A magnet ring shows a sensor the output angle of a small robot joint. We need its carrier, 900 a year.

Heights are along the joint axis. The carrier sits on a thin tube, 8.98 mm outside and 8 mm inside, that ends at 78.2 and turns with the output. The tube's wires and their plugs must still pass. Round the tube, the motor shaft turns at up to 3000 rpm: it ends at 77.7, with a 14 mm pocket in its end that goes down to a ball bearing at 72.7.

The magnet ring is 16 mm inside, 29 mm outside and 1 mm thick. Its upper face belongs at 80.1, 0.4 mm under the sensor. A second ring's carrier, 31.4 mm inside, turns round it with the motor. The place is dry and the only load is the magnet ring's weight.

The air gap of 0.4 mm decides the form. The hub is pressed on until an inner lip meets the tube's end, so the height comes from the turned part and not from the fitter. The lip has the tube's own 8 mm bore and leaves the way free for plugs.

The neck is 11.4 mm outside and reaches 4.5 mm down into the motor shaft's pocket, which gives the press 5 mm of length. It clears the pocket by 1.3 mm all round and the bearing by 0.5 mm.

Above it a 29 mm disc, 0.9 mm thick, carries the magnet ring. It stays 0.5 mm off the shaft's end and 1.2 mm inside the second carrier. A 15.96 mm pilot centres the ring while its glue sets.

All of this is round, so it is turned and parted from C45 bar, and blackened against rust.

The model, in CadQuery:

```python
"""Small output encoder hub."""

import cadquery as cq

tube, tube_bore = 9, 8  # cable way
spline_z, spline_w = 40, 6
face_m = 3
can_floor = 2
stack, winding = 8, 4
pilot, rear_t = 1, 2
board_pillar = 10
HUB_PRESS = 0.02
SLIP = 0.02  # play of a bearing ring that slides, and of a hub on the rotor shaft
RING_HUB = 5
OUTPUT_RING = (16, 29, 32)
RING_T, RING_PLAY, SENSOR_T, SENSOR_AIR = 1, 0.04, 1, 0.4  # a ring and its play on the hub; a soldered sensor and the air under it
HUB_DISC = 0.9
RUN_GAP = 0.5

spline_top = spline_z + spline_w
floor_z = spline_top + face_m + RUN_GAP
stack_z = floor_z + can_floor + RUN_GAP + winding
pilot_z = stack_z + stack + winding + RUN_GAP
can_top = pilot_z + pilot
rear_top = can_top + rear_t
encoder_z = rear_top + board_pillar
track_z = encoder_z - SENSOR_T - SENSOR_AIR
tube_top = track_z - RING_T - HUB_DISC
shaft_top = tube_top - RUN_GAP


def chamfered(section):
    """The corners (radius, z) of a turned section given as (diameter, z) or (diameter, z, chamfer)."""
    points, corners = [cq.Vector(p[0] / 2, p[1], 0) for p in section], []
    for k, p in enumerate(points):
        if len(section[k]) > 2:
            corners += [p + (points[n % len(points)] - p).normalized() * section[k][2] for n in (k - 1, k + 1)]
        else:
            corners.append(p)
    return [(p.x, p.y) for p in corners]


def output_hub_section():
    """Pressed on the cable tube until its lip meets the tube's end; it stands just over the tube's bearing."""
    bore, hub, pilot = tube - SLIP - HUB_PRESS, tube + 2.4, OUTPUT_RING[0] - RING_PLAY
    low, seat = shaft_top - RING_HUB + RUN_GAP, track_z - RING_T
    return [(bore, low, 0.3), (hub, low, 0.2), (hub, tube_top), (OUTPUT_RING[1], tube_top, 0.2), (OUTPUT_RING[1], seat, 0.2), (pilot, seat),
            (pilot, track_z, 0.3), (tube_bore, track_z, 0.2), (tube_bore, tube_top), (bore, tube_top)]


result = (
    cq.Workplane("XZ")
    .polyline(chamfered(output_hub_section()))
    .close()
    .revolve(360, (0, 0, 0), (0, 1, 0))
)
```
